We need the front screen of an RJ45 keystone jack. It earths the plug's metal wrap to the rear screen and to the panel. Measure from the middle of the front face's lower edge: D depth, H height, mm.

It wraps a plastic nose to a finished 14.5 × 16.0, for a panel hole 14.7 wide. The port to leave open is 12.05 × 6.95 around H 7.0, with latch slots below it, 6.3 wide from H 2.1 and 4.06 wide from H 0. The plug is 11.68 wide; the nose has side windows 2.8 high at H 7.4, 5.5 deep. A fixed hook 11 wide passes through the underside at D 5.3 to 8.1 and reaches down to H -1.3. On top, the plastic steps up to H 17.2 at D 10.05.

The rear screen comes down from above. Its front wall has its back face at D 10.2, with windows 1.1 wide and 1.5 high, 8.55 off centre at H 13.6. Indoor use, 750 matings, 1,000,000 a year.

The screen must be conductor, spring and snap at once, so I fold it from 0.2 mm brass C260, nickel-plated, in a progressive die. Inside radii are 0.25 mm.

Four leaves run back from the face. The bottom one has a window for the hook; the top one is joggled up over the plastic's step. A flat bottom leaf can't pass the hook, which stands 1.3 mm below the underside. The die therefore leaves this leaf 13° open, and the program draws it so. That brings its inner face down to H -1.55 at the hook's lowest part, 0.25 mm clear. The screen is pushed on from the front, and the leaf is then folded flat over the hook. The hook's lower rear corner stands √(8.0² + 1.4²) = 8.12 mm from the bend. The window therefore ends 0.2 mm behind the hook, so that its rear edge swings past at 8.2 mm; with only 0.05 mm there it would catch by 0.07 mm. Except at the earth fingers, the opening stands at least 0.2 mm outside the port for the plug's body, so plastic guides the plug.

Each earth finger is 2.5 mm high and reaches 5.2 mm deep, where its inner face stands 5.6 mm off centre. The plug's side is at 5.84 mm, so the finger bends 0.24 mm and presses with 3 × 110,000 × (2.5 × 0.2³/12) × 0.24 / 4.75³ = 1.2 N, at about 350 MPa.

Behind the panel the side leaves turn outward into ears that lie against the rear screen's front wall. A lance in each ear, its free end down, enters the window and stops the rear screen from lifting.

CAD program (CadQuery, mm):

```python
"""Nose shield."""

import cadquery as cq
from math import cos, radians, sin

T, BEND_R, GAP = 0.2, 0.25, 0.05  # shield strip, inside radius, room between lapped walls
MID, CORNER, LAP = T / 2, T + BEND_R, T + GAP
RELIEF = CORNER + 0.1  # a bend ends this far from the wall that crosses it
LANCE_L = 1.4
NOSE_W, NOSE_H, NOSE_END = 14.5, 16, -12.7
CATCH_X = -8.1  # the panel stands between here and the rear shield
HOOK_W = 11
HOOK_FRONT = -5.3
HOOK_R = 1.2
PORT_W, PORT_H, PORT_Z = 11.9, 6.8, 3.6
PORT_TOP = PORT_Z + PORT_H
KEY_W = 6.3
LEVER_W = 4.06
POCKET_Z = 1.35
PORT_RIM = 0.3
FINGER_Z = 7.4
FINGER_W = 2.5
FINGER_L = 5.2
FINGER_Y = (6.05, 5.7)
SHOULDER = -10.4
DECK = 17.2
TRAY_W = 19.1
POST_Z = 2.5
JOGGLE, LEAF_END = (-8.5, -9.9), -15.6
PAN_FRONT = SHOULDER + 2 * T
FLAP_Z = 11.1
LOCK_Z = 13.6
EAR_Y = 8.55
EAR_LANCE_W = 0.9
EAR_LANCE_RISE = 12
SIDE = "XZ"  # side outlines are (x, z); its offsets run toward the near side


def across(width, middle=0):
    return middle - width / 2, middle + width / 2


def prism(plane, points, start, end, rounds=()):
    """An outline extruded between two offsets of its plane. rounds: (radius, corner numbers)."""
    outline = cq.Sketch().polygon(points + points[:1])
    for radius, corners in rounds:
        for n in corners:
            outline = outline.vertices(cq.selectors.NearestToPointSelector(points[n])).fillet(radius).reset()
    return cq.Workplane(plane).workplane(offset=start).placeSketch(outline).extrude(end - start)


def pad(plane, us, vs, start, end):
    """A rectangle us x vs extruded between two offsets of its plane."""
    return (
        cq.Workplane(plane)
        .workplane(offset=start)
        .center(sum(us) / 2, sum(vs) / 2)
        .rect(abs(us[1] - us[0]), abs(vs[1] - vs[0]))
        .extrude(end - start)
    )


def folded(plane, line, start, end):
    """Sheet bent along its middle line, between two offsets of the line's plane."""
    line = [cq.Vector(*point) for point in line]
    normals = [cq.Vector(a.y - b.y, b.x - a.x).normalized() for a, b in zip(line, line[1:])]
    corners = list(zip(normals[:1] + normals, normals + normals[-1:]))
    left, right = (
        [(p + (m + n) * (side * T / 2 / (1 + m.dot(n)))).toTuple() for p, (m, n) in zip(line, corners)]
        for side in (1, -1)
    )
    rounds = [
        (BEND_R + T * (side * m.cross(n).z < 0), [k if side > 0 else -1 - k])
        for side in (1, -1)
        for k, (m, n) in enumerate(corners[1:-1], 1)
    ]
    return prism(plane, left + right[::-1], start, end, rounds)


def form_plane(origin, out, toward):
    """A place in the middle of the sheet: z points out, and y toward a lance's free end."""
    return cq.Plane(origin, cq.Vector(*toward).cross(cq.Vector(*out)), out)


def lance(body, at, width, angle):
    """A locking tab, cut on three sides and raised until its end meets the edge of a window."""
    root, reach, rise = -LANCE_L / 2, LANCE_L * cos(radians(angle)), LANCE_L * sin(radians(angle))
    window = pad(at, across(width), across(LANCE_L), -MID, MID)
    tab = prism(
        cq.Plane(at.origin, at.yDir, at.xDir),
        [(root, -MID), (root + reach, rise - MID), (root + reach, rise + MID), (root, MID)],
        *across(width),
    )
    return body.cut(window).union(tab)


EAR_LANCE = form_plane((SHOULDER + MID, -EAR_Y, LOCK_Z), (1, 0, 0), (0, 0, -1))


def bottom_leaf(ajar):
    """The floor's plane, turned down about the face's lower bend."""
    return cq.Plane(
        cq.Location((-MID, 0, MID))
        * cq.Location((0, 0, 0), (0, 1, 0), -ajar)
        * cq.Location((MID, 0, -MID))
    )


ajar = 13  # degrees: 13 as it leaves the die, so that the bottom leaf clears the hook; 0 once it is folded flat

bottom = bottom_leaf(ajar)
end = bottom.toWorldCoords((NOSE_END, 0, MID))
side, leaf, start = NOSE_W / 2, NOSE_W / 2 - CORNER, -CORNER - LAP
port, key, lever, hook = PORT_W / 2 + PORT_RIM, KEY_W / 2 + PORT_RIM, LEVER_W / 2 + GAP, HOOK_W / 2 + T

# Near half: bottom leaf, face and joggled top leaf
shield = folded(
    SIDE,
    [(end.x, end.z), (-MID, MID), (-MID, NOSE_H - MID), (JOGGLE[0], NOSE_H - MID), (JOGGLE[1], DECK + MID),
     (LEAF_END, DECK + MID)],
    0, leaf,
)
shield = shield.union(pad(bottom, (NOSE_END, start), (GAP - side, 0), 0, T))

# Side leaf, and the sprung ear that locks in the rear shield and presses on it; its sloping top leads that in
shield = shield.union(
    folded("XY", [(-MID, 1 - side), (-MID, MID - side), (-1, MID - side)], RELIEF, NOSE_H - RELIEF)
)
shield = shield.union(
    prism(
        SIDE,
        [(start, LAP), (start, NOSE_H - MID), (JOGGLE[0], NOSE_H - MID), (PAN_FRONT + 0.4, DECK - T),
         (PAN_FRONT + GAP, DECK - T), (PAN_FRONT + GAP, POST_Z - T), (NOSE_END, POST_Z - T), (NOSE_END, LAP)],
        side - T, side, rounds=[(0.3, [5, 6])],
    )
)
shield = shield.union(
    folded(
        "XY",
        [(PAN_FRONT + 1, MID - side), (SHOULDER + MID, MID - side), (SHOULDER + MID, -TRAY_W / 2)],
        FLAP_Z + T, DECK - T,
    )
)
shield = shield.cut(
    prism(
        "YZ",
        [(-side - CORNER, DECK - T), (-TRAY_W / 2, DECK - T), (-TRAY_W / 2, LOCK_Z + 1.8)],
        SHOULDER, SHOULDER + T,
    )
)
shield = lance(shield, EAR_LANCE, EAR_LANCE_W, EAR_LANCE_RISE)

# Port, keyway and the hook's window, whose back edge swings up past the hook
shield = shield.cut(
    prism(
        "YZ",
        [(0, -T), (-lever, -T), (-lever, POCKET_Z), (-key, POCKET_Z), (-key, PORT_Z - 0.5), (-port, PORT_Z - 0.5),
         (-port, PORT_TOP + 0.5), (0, PORT_TOP + 0.5)],
        -RELIEF, 0,
    )
)
shield = shield.cut(pad(bottom, (-2 * CORNER, -CORNER), (-lever, 0), 0, T))
shield = shield.cut(
    prism(
        bottom,
        [(CATCH_X - T, 0), (CATCH_X - T, -hook), (HOOK_FRONT + T, -hook), (HOOK_FRONT + T, 0)],
        0, T, rounds=[(0.2, [1]), (HOOK_R + MID, [2])],
    )
)

# Earth finger: it leans into the port and presses on the plug's wrap
shield = shield.cut(pad("YZ", (LAP - leaf, 0), across(FINGER_W + 0.8, FINGER_Z), -T, 0))
shield = shield.union(
    folded("XY", [(-MID, -leaf), (-MID, -FINGER_Y[0]), (-FINGER_L, -FINGER_Y[1])], *across(FINGER_W, FINGER_Z))
)

result = shield.mirror(SIDE, union=True)
```
